This part closes the top of a small indoor drone's nose and holds down its tilting camera. Datum: table z = 0, centreline x = 0, y rearward from the midpoint between the rotors.

- **Camera:** tilt axis at y -44, z 33.5. Trunnions are 4 mm (left, +x) and 4.8 mm (right), entering cheeks at x ±9.5. The housing sweeps a 10.5 mm radius; its 16 mm lens barrel reaches 10.8 mm ahead. A lug on the right trunnion, 4.4 mm wide, points ahead and reaches 4.3 mm from the axis, at x -10.8 to -11.9; it must stop at 90 degrees up; torque 10 mN m.
- **Chin below:** meets the cover at the tilt axis. Screws of 1.4 mm come up at x ±11.7, y -50.3 and reach z 37.
- **Upper shell behind:** seam at y -10.3, and at z 29.8 along the sides from y -46 to -19, rising to z 31.4 at y -11.3; deck at about z 45. Cross rib: front y -10.25, lower edge z 40.45.
- **Gear case inside:** up to z 41.5. Its bridge lies in the left cheek round the trunnion, out to x 13 and forward to y -48.6.

A nose blow puts 10 N rearward on each trunnion. It must come off for service. 200,000 a year, dry rooms.

The cover must hold two trunnions, stop the camera and come off again, so I use a hook at the rear and two screws at the front. It is injection moulded in ABS with a 0.9 mm skin.

The hook sits on a tongue between two slits about 2.7 mm long, which let it flex. Its barb reaches 0.55 mm under the shell's rib. The cheek tips are solid, with 1.1 mm pilots 6 mm deep; the screws engage 3.5 mm of that. Pilots 4.2 mm deep would do for the screws, but above them the tips would be about 4 mm thick on a 0.9 mm skin, and would sink and slow the moulding. So the pilots run on up to z 39.5, which leaves about 3 mm at most, and the gates lie on the tips' inner faces to keep them packed. The tips still set the cooling time, at about (3/4)² = 0.56 of what 4 mm would take. The melt from the two gates meets on the centreline, so its weld line runs along the tongue and not across it.

The cheeks' inner walls end at the tilt axis, with half seats of 4.2 and 5.0 mm. That gives each trunnion 0.1 mm all round and lets the camera be laid in from above before the cover goes on. The wall behind the camera is open up to z 41.4, because the housing's 10.5 mm sweep passes through it. That opening's sides lean 3.5 degrees, so the mould halves can shut there. A rib in the right cheek meets the lug. At 1.5 mm it would be thicker than the skin and leave a sink line on the cheek, so it is 0.5 mm thick at its lower edge, and its draft brings it to about 0.7 mm under the deck, three quarters of the skin. That still bears the lug's 2.7 N (10 mN m at 3.7 mm, where the lug's flat side ends): across the 3 mm between the cheek's walls, that bends a 2 mm strip of the rib to about 24 MPa, and ABS yields near 40 MPa. The model below shows no gates.

CAD program (build123d, mm):

```python
"""Nose cover."""

import math
from functools import cache
from build123d import *

WALL = 1
DRAFT = 0.6
SKIN = 0.9  # the cover's wall, thin for ABS
SHUT_OFF = 3.5  # the lean of an opening's edge where the mould's halves shut on each other
LEAN = math.tan(math.radians(SHUT_OFF))
ON_BASE = (Align.CENTER, Align.CENTER, Align.MIN)
PILOT_D = 1.1
RING_BOTTOM = 21
SEAM = 27.2
HULL = [(-56, 14.4, 10.3, 44.0, 45.4, 0.85), (-44, 14.9, 10.6, 44.6, 46.1, 0.82), (-32, 15.3, 10.9, 44.9, 46.4, 0.72),
        (-20, 15.5, 11.1, 44.5, 46.0, 0.6), (-8, 15.5, 11.1, 43.4, 44.9, 0.52), (4, 15.5, 10.9, 41.8, 43.3, 0.5),
        (16, 15.5, 10.5, 39.6, 40.9, 0.5), (28, 15.4, 9.9, 36.9, 38.1, 0.5), (40, 15.2, 9.1, 33.8, 34.8, 0.5),
        (52, 14.8, 8.2, 30.3, 31.1, 0.5)]
BELLY = 7
NOSE_Y, TILT_Y, TILT_Z = -53.7, -44, 33.5
CHEEK_IN, CHEEK_CHAMFER, CHEEK_END, CHEEK_TIP = 9.5, 2.2, -46, -48.8
CUTOUT_TOP_Y = -35
BROW_Z = 41.4
CROSS_SEAM_Y, SIDE_SEAM_Z, NOSE_GAP = -10.3, 29.8, 0.15
NOSE_SEAM = [(CHEEK_END, TILT_Z), (CHEEK_END + 0.2, SIDE_SEAM_Z), (-19, SIDE_SEAM_Z), (CROSS_SEAM_Y - 1, 31.4), (CROSS_SEAM_Y, 42), (CROSS_SEAM_Y, 50)]
CHEEK_PANEL = [(-56, 25), (-56, 41), (-35, 41.6, 9), (-26, 33, 9), (-25, 25)]  # a land on each cheek
SLIT_X, SLIT_L, SLIT_W, HOOK_HALF, HOOK_Z, HOOK_TIP, BARB = 4.3, 2.8, 0.6, 2.8, 40.4, 38.8, 0.6
HOOK_SIDE = [(HOOK_HALF, HOOK_TIP), (HOOK_HALF + (50 - HOOK_TIP) * LEAN, 50)]  # the hook widens toward its root
TIP_SCREW, TIP_SEAT = (11.7, -50.3), 29
STEP_Y = -21.5
CHIN_Z = 12.2
CHIN_KNEE = (-31, 15.8)
PROW = [(-20.3, BELLY), (-37.5, RING_BOTTOM)]  # the belly rises to the nose
TRUNNION_D = 4
HOLLOW_TRUNNION_D = 4.8
STOP_W = 4.4
STOP_RIB = 0.5  # at its lower edge; with its draft it stays thinner than the skin, so that the cheek doesn't sink
STOP_RIB_Z = 1.6


def both_sides(points):
    return [*points, *[(-p[0], *p[1:]) for p in reversed(points) if p[0]]]


def outline(plane, points):
    """A face through points; a third number rounds that corner."""
    with BuildSketch(plane) as sketch:
        with BuildLine():
            Polyline(*[p[:2] for p in points], close=True)
        make_face()
        for p in points:
            if len(p) > 2 and p[2] > 0:
                fillet(sketch.vertices().sort_by_distance(p[:2])[0], p[2])
    return sketch.sketch


def prism(plane, points, span, mode=Mode.ADD):
    return extrude(outline(plane.offset(span[0]), points), span[1] - span[0], dir=plane.z_dir, mode=mode)


def drafted(points, span, mode=Mode.ADD, draft=DRAFT):
    """An upright prism whose outline holds at the bottom and narrows upward."""
    return extrude(outline(Plane.XY.offset(span[0]), points), span[1] - span[0], dir=(0, 0, 1), taper=draft, mode=mode)


def block(x, y, z, mode=Mode.ADD):
    with Locations((sum(x) / 2, sum(y) / 2, sum(z) / 2)):
        return Box(abs(x[1] - x[0]), abs(y[1] - y[0]), abs(z[1] - z[0]), mode=mode)


def posts(places, d, span, mode=Mode.ADD, draft=0.0, plane=Plane.XY):
    """Round bosses or holes of diameter d at span[0], which widen by the draft toward span[1]."""
    length = abs(span[1] - span[0])
    ends = (d / 2, d / 2 + length * math.tan(math.radians(draft)))[::1 if span[1] > span[0] else -1]
    with Locations(*[plane.location * Location((*p[:2], min(span))) for p in places]):
        return Cone(*ends, length, align=ON_BASE, mode=mode) if draft else Cylinder(d / 2, length, align=ON_BASE, mode=mode)


def pilots(places, mouth, floor, mode=Mode.SUBTRACT, plane=Plane.XY):
    """Blind holes for thread-forming screws, with a lead-in."""
    posts(places, PILOT_D, (floor, mouth), mode, plane=plane)
    posts(places, PILOT_D, (mouth + math.copysign(0.3, floor - mouth), mouth), mode, 25, plane)


def hull_section(y, half, crease_x, crease_z, deck, full, inset):
    """Two bowed sides, two softened creases and a crowned deck."""
    half, crease_x, crease_z, deck = half - inset, crease_x - 0.55 * inset, crease_z - 0.95 * inset, deck - 1.03 * inset
    foot, crease = Vector(half, y, SEAM - 0.3 * max(inset, 0)), Vector(crease_x, y, crease_z)
    knee = Vector(half - 0.25 - max(y - 20, 0) * 0.06, y, SEAM + full * (crease_z - SEAM))
    low, high = crease + (knee - crease).normalized() * 0.5, crease + (Vector(crease_x / 2, y, deck) - crease).normalized() * 0.5
    flip = lambda points: [Vector(-p.X, y, p.Z) for p in reversed(points)]
    side, top = [[foot, knee, low], [low, crease, high]], [high, Vector(crease_x / 3, y, deck + (deck - high.Z) / 3)]
    base = [*flip([foot]), *([(-half, y, SEAM - 2), (half, y, SEAM - 2)] if inset > 0 else []), foot]
    return Wire([Edge.make_bezier(*points) for points in (*side, top + flip(top), *map(flip, reversed(side)))] + [Edge.make_line(a, b) for a, b in zip(base, base[1:])])


def nose_facets(inset):
    """All that lies behind the cheeks' rounded, chamfered tips."""
    def side(x, cut):
        front, top = NOSE_Y + 1.08 * inset + cut, 44 - 1.2 * inset - 2.4 * cut
        over = [(front, TILT_Z), (front + 0.7, top - 0.4, 7 - inset - 1.6 * cut), (-30, top + 3.2 + 1.8 * cut), (-10, 52), (60, 52)]
        under = [(60, CHIN_Z + inset), (STEP_Y + 0.2 * inset, CHIN_Z + inset), (CHIN_KNEE[0] + 0.5 * inset, CHIN_KNEE[1] + 0.9 * inset),
                 (PROW[1][0] + 0.5 * inset, PROW[1][1] + 0.95 * inset), (front + 0.4, 25.5 + inset - 0.2 * cut, 3 - inset)]
        return outline(Plane.YZ.offset(x), over + under).wire()
    flat = CHEEK_IN + 0.6
    return Solid.make_loft([side(-16, CHEEK_CHAMFER), side(-flat, 0), side(flat, 0), side(16, CHEEK_CHAMFER)], ruled=True)


@cache
def hull(inset):
    """The fuselage above z 27.2, before the nose is trimmed."""
    return Solid.make_loft([hull_section(*station, inset) for station in HULL])


def nose_zone(gap=0.0):
    """The nose cover's side of its seam; the gap opens the upright parts of the seam."""
    with BuildPart() as zone:
        prism(Plane.YZ, [(-60, 50), (-60, TILT_Z), *[(y + gap * (1 if y < -40 else -1), z) for y, z in NOSE_SEAM]], (-20, 20))
    return zone.part


def cutout(inset, rear):
    """The camera's room between the cheeks, with draft both ways from the tilt axis."""
    levels = [(10, 0.25), (TILT_Z, 0), (50, 0.25)]
    return Solid.make_loft([outline(Plane.XY.offset(z), both_sides([(CHEEK_IN + inset + lean, -60), (CHEEK_IN + inset + lean, rear + inset + lean, 0.6 + inset)])).wire() for z, lean in levels], ruled=True)


@cache
def brow(inset):
    """The nose above z 27.2."""
    with BuildPart() as part:
        add(hull(inset))
        if not inset:
            with BuildPart():
                add(hull(-0.15))
                prism(Plane.YZ, CHEEK_PANEL, (-20, 20), Mode.INTERSECT)
        add(nose_facets(inset), mode=Mode.INTERSECT)
        add(cutout(inset, CUTOUT_TOP_Y), mode=Mode.SUBTRACT)
    return part.part


TIP_SCREWS = both_sides([TIP_SCREW])


def trunnion_seats():
    posts([(TILT_Y, TILT_Z)], TRUNNION_D + 0.2, (CHEEK_IN - 0.5, CHEEK_IN + 1.2), plane=Plane.YZ)
    posts([(TILT_Y, TILT_Z)], HOLLOW_TRUNNION_D + 0.2, (-CHEEK_IN - 1.2, 0.5 - CHEEK_IN), plane=Plane.YZ)


def cover_openings():
    """The cheeks' inner walls end at the tilt axis, and the camera swings through under the brow."""
    with BuildPart() as openings:
        block((-CHEEK_IN - 1.2, CHEEK_IN + 1.2), (-60, CUTOUT_TOP_Y + 2), (20, TILT_Z))
        drafted(both_sides([(CHEEK_IN - 0.05, CUTOUT_TOP_Y - 0.7), (CHEEK_IN - 0.05, CUTOUT_TOP_Y + 2)]), (TILT_Z, BROW_Z), draft=SHUT_OFF)
        trunnion_seats()
    return openings.part


def cheek_fillings(way):
    """Solid cheek tips for the screws and a stop rib for the camera; way is 1 above the tilt axis, -1 below"""
    far, stop = TILT_Z + way * 14, TILT_Y + STOP_W / 2 + 0.05
    prism(Plane.YZ, [(-60, TILT_Z), (CHEEK_TIP, TILT_Z), (CHEEK_TIP + 0.2, far), (-60, far)], (-20, 20))
    prism(Plane.YZ, [(stop, TILT_Z + way * STOP_RIB_Z), (stop + STOP_RIB, TILT_Z + way * STOP_RIB_Z), (stop + STOP_RIB + 0.13, far), (stop - 0.13, far)], (-20, -CHEEK_IN))


with BuildPart() as cover:
    add(brow(0))
    with BuildPart(mode=Mode.SUBTRACT):
        add(brow(SKIN))
        with BuildPart(mode=Mode.SUBTRACT):
            cheek_fillings(1)
    add(nose_zone(NOSE_GAP), mode=Mode.INTERSECT)
    add(cover_openings(), mode=Mode.SUBTRACT)
    pilots(TIP_SCREWS, TILT_Z, TIP_SEAT + 10.5)  # deeper than the screws need, to core the thick tips; the gates lie on the tips' inner faces
    for side in (1, -1):
        block((side * SLIT_X - SLIT_W / 2, side * SLIT_X + SLIT_W / 2), (CROSS_SEAM_Y - SLIT_L, 0), (40, 50), Mode.SUBTRACT)
    # The hook on the tongue between the slits
    back = CROSS_SEAM_Y - NOSE_GAP
    hook = [(back, 44.7), (back + 0.05, HOOK_Z), (CROSS_SEAM_Y + BARB, HOOK_Z), (CROSS_SEAM_Y + BARB, HOOK_Z - 0.4), (back - 0.2, HOOK_TIP), (back - WALL, HOOK_TIP), (back - WALL - 0.1, 44.7)]
    with BuildPart():
        prism(Plane.YZ, hook, (-SLIT_X, SLIT_X))
        prism(Plane.XZ, both_sides(HOOK_SIDE), (0, 20), Mode.INTERSECT)

result = cover.part
```
